Side wall for the lowest section of a rock conveyor, whose nose is pinned to a loading apron that tilts. x runs down the trough from its upper joint, z up from the floor's underside.

- The next section, bolted on at x = 0, is 300 high.
- A 6 mm floor and a carrying deck with its top at z = 166 butt against the inner face. At least 120 mm of wall must stand over the deck along the run.
- A 50 mm pin crosses at x = 3350, z = 110.5. The wall rocks on it but never turns.
- A half-round boot of 113 mm inner radius closes the nose round that pin.
- Loading arms sweep 147 mm above the pin's axis, back to 275 mm behind it. Their plane tilts up to 6° toward the trough.
- There is 12 mm between inner face and apron wall.
- If the chain jams in its return run, both runs pull on the pin with 49 kN each, 98 kN in all.
- 60 a year, in broken rock.

Most of the wall is a plain strip 300 mm high, which leaves 134 mm over the deck. The nose decides the rest. Round the pin I give it a radius of 110.5 mm, 2.5 mm inside the boot. It keeps that height above the axis for 300 mm back, past the end of the arms' sweep. With the arms tilted fully toward it, about 8 mm is left. Then the edge slopes up to full height within 130 mm.

Laser-cut 8 mm S355 leaves 4 mm to the apron wall. In a jam, even if one wall takes it all, the pin bears with 98,000 / (50 × 8) = 245 MPa, under the steel's yield point of 355 MPa. The bore is 50.4 mm: a pivot that only rocks can run with play, so the two walls can be welded up on a mandrel without boring afterwards.

The model, in CadQuery:

```python
"""Front side, drawn flat: x runs down the trough, y is the height (z in the brief), and the thickness runs along z."""

import cadquery as cq

PIVOT_D = 50
TROUGH_T = 8
TROUGH_H = 300
BELLY_T = 6
DECK_H = 166
TAIL_ROLLER_AT = 3350
NOSE_RUN = (300, 430)  # the sides stay low under the loading arms, and then rise
LINK_W = 46
CHAIN_H = (BELLY_T + LINK_W / 2 + 2, DECK_H + LINK_W / 2 + 1)  # return and conveying run over the belly
ROLLER_H = sum(CHAIN_H) / 2
ROCKER_BORE = PIVOT_D + 0.4  # this pivot only rocks: the walls are welded up on a mandrel and run with play


centre, low = (TAIL_ROLLER_AT, ROLLER_H), 2 * ROLLER_H
plate = (
    cq.Workplane("XY")
    .moveTo(0, 0)
    .lineTo(TAIL_ROLLER_AT, 0)
    .threePointArc((TAIL_ROLLER_AT + ROLLER_H, ROLLER_H), (TAIL_ROLLER_AT, low))
    .lineTo(TAIL_ROLLER_AT - NOSE_RUN[0], low)
    .lineTo(TAIL_ROLLER_AT - NOSE_RUN[1], TROUGH_H)
    .lineTo(0, TROUGH_H)
    .close()
    .moveTo(*centre)
    .circle(ROCKER_BORE / 2)
    .extrude(TROUGH_T)
)

result = plate
```
